Please design the moving closure of a vacuum valve. It slides across an ion beam and seals a 34 mm bore, so that the front can be opened to air while the rear stays pumped.

Zero is where the beam meets the seat. The seat leans 8° to the direction of sliding, so the space widens toward the push rod. The rod runs square to the beam, 7 mm ahead of zero; its M8 thread is 9 mm long. A flat guide parallel to the rod backs the gate 15.1 mm ahead of zero. Along the stroke there is room from −28 to +65 mm; at +65 the corner beside the seat is rounded to a radius of 11 mm. The stroke is 37 mm and stops with 0.15 mm between gate and seat. When open, nothing may come within 10 mm of the beam. The seal is an O-ring, 37 × 2.5 mm. The rod pushes with up to 400 N, and air pressure also presses toward the seat. Annual need: 400.

The leaning seat calls for a wedge: its back runs flat on the guide, and its sealing face leans 8°. I mill it from 6061-T6, which is light and easily strong enough for a 400 N push.

The face is 49 mm along and across. The room of 93 mm less the 37 mm stroke leaves 56 mm, so there is 3.5 mm between gate and wall at each end. At the rod's end the thick edge would meet the rounded corner sooner, which leaves 1.7 mm of spare travel there. When open, the edge stands 37 − 24.5 = 12.5 mm from the beam.

The O-ring's groove has a 38 mm inner wall, which stretches the ring 2.7% and holds it in. It is 1.9 mm deep. With the 0.15 mm gap, the ring is squeezed by 2.5 − 1.9 − 0.15 = 0.45 mm. The back has 15.1 − 15.0 = 0.1 mm of play on the guide, so the ring can push the gate back until 0.35 mm of squeeze is left, 14% of its cord. That still seals, and air let in at the front presses the gate toward the seat again.

The rod enters the thick end, where the wedge measures 18 mm. Its M8 thread is 11 mm deep, 2 mm more than the rod needs, and clears the groove's floor.

CAD program (build123d, mm):

```python
"""Gate. About the ring in its sealing face, which lies level here, so that the back and the rod lean 8°.

SEAT_X, GATE_BACK and GATE_ROD_X count along the beam, from a plane 44 mm ahead of the brief's zero."""

import math
from build123d import *

LID_GROOVE = (3.4, 1.9)
SEAT_X = 44
WEDGE = 8
GATE_GAP = 0.15
GATE_BACK = 29
GATE_W = 49
GATE_ROD_X = 37
GATE_RING = 38
ADD = Mode.ADD
CUT = Mode.SUBTRACT
WAY = {"+x": (1, 0, 0), "-x": (-1, 0, 0), "+y": (0, 1, 0), "-y": (0, -1, 0), "+z": (0, 0, 1), "-z": (0, 0, -1)}
CENTRE = [(0, 0)]


def across(axis, at):
    """The sketch plane square to an axis: (y, z) across x, (x, z) across y, (x, y) across z."""
    return {"x": Plane.YZ.offset(at), "y": Plane.XZ.offset(-at), "z": Plane.XY.offset(at)}[axis]


def pointing(way, at, point):
    """A place on the plane across an axis, with its z along the way given."""
    return Plane(across(way[1], at).from_local_coords(point), z_dir=WAY[way]).location


def discs(points, d, bore=0):
    with BuildSketch(mode=Mode.PRIVATE) as sketch, Locations(*points):
        Circle(d / 2)
        if bore:
            Circle(bore / 2, mode=CUT)
    return sketch.sketch


def outline(corners):
    """A polygon; a third number rounds that corner."""
    with BuildSketch(mode=Mode.PRIVATE) as sketch:
        Polygon(*[c[:2] for c in corners], align=None)
        for u, v, r in (c for c in corners if len(c) > 2):
            fillet(sketch.vertices().sort_by_distance((u, v, 0))[0], r)
    return sketch.sketch


def pad(axis, span, sketch, mode=ADD):
    extrude(across(axis, span[0]) * sketch, span[1] - span[0], dir=WAY["+" + axis], clean=mode != CUT, mode=mode)


def pocket(axis, span, sketch):
    pad(axis, span, sketch, CUT)


def spun(profile):
    return Solid.revolve((Plane.XZ * outline(profile)).face(), 360, Axis.Z)


def turned(profile, places=(Location(),), mode=ADD):
    """A half section of (r, z) corners, revolved about the z of each place."""
    solid = spun(profile)
    add([place * solid for place in places], mode=mode)


SLANT = math.tan(math.radians(WEDGE))
GATE_FACE = SEAT_X - GATE_GAP
ROD_SOCKET = Rot(0, WEDGE, 0) * pointing("+x", GATE_W / 2, (0, GATE_ROD_X - GATE_FACE))

half, back = GATE_W / 2, GATE_BACK - GATE_FACE
corners = [(-half, back, 1), (half, back, 1), (half, half * SLANT, 1), (-half, -half * SLANT, 1)]
with BuildPart() as gate:
    pad("y", (-half, half), outline([(*tuple(Vector(u, w).rotate(Axis.Z, -WEDGE))[:2], r) for u, w, r in corners]))
    pocket("z", (-LID_GROOVE[1], 1), discs(CENTRE, GATE_RING + 2 * LID_GROOVE[0], GATE_RING))  # the ring is stretched 2.7% onto the inner wall
    turned([(0, 0), (4, 0), (4, -11), (3.375, -11), (3.375, -14), (0, -14)], [ROD_SOCKET], CUT)

result = gate.part
```
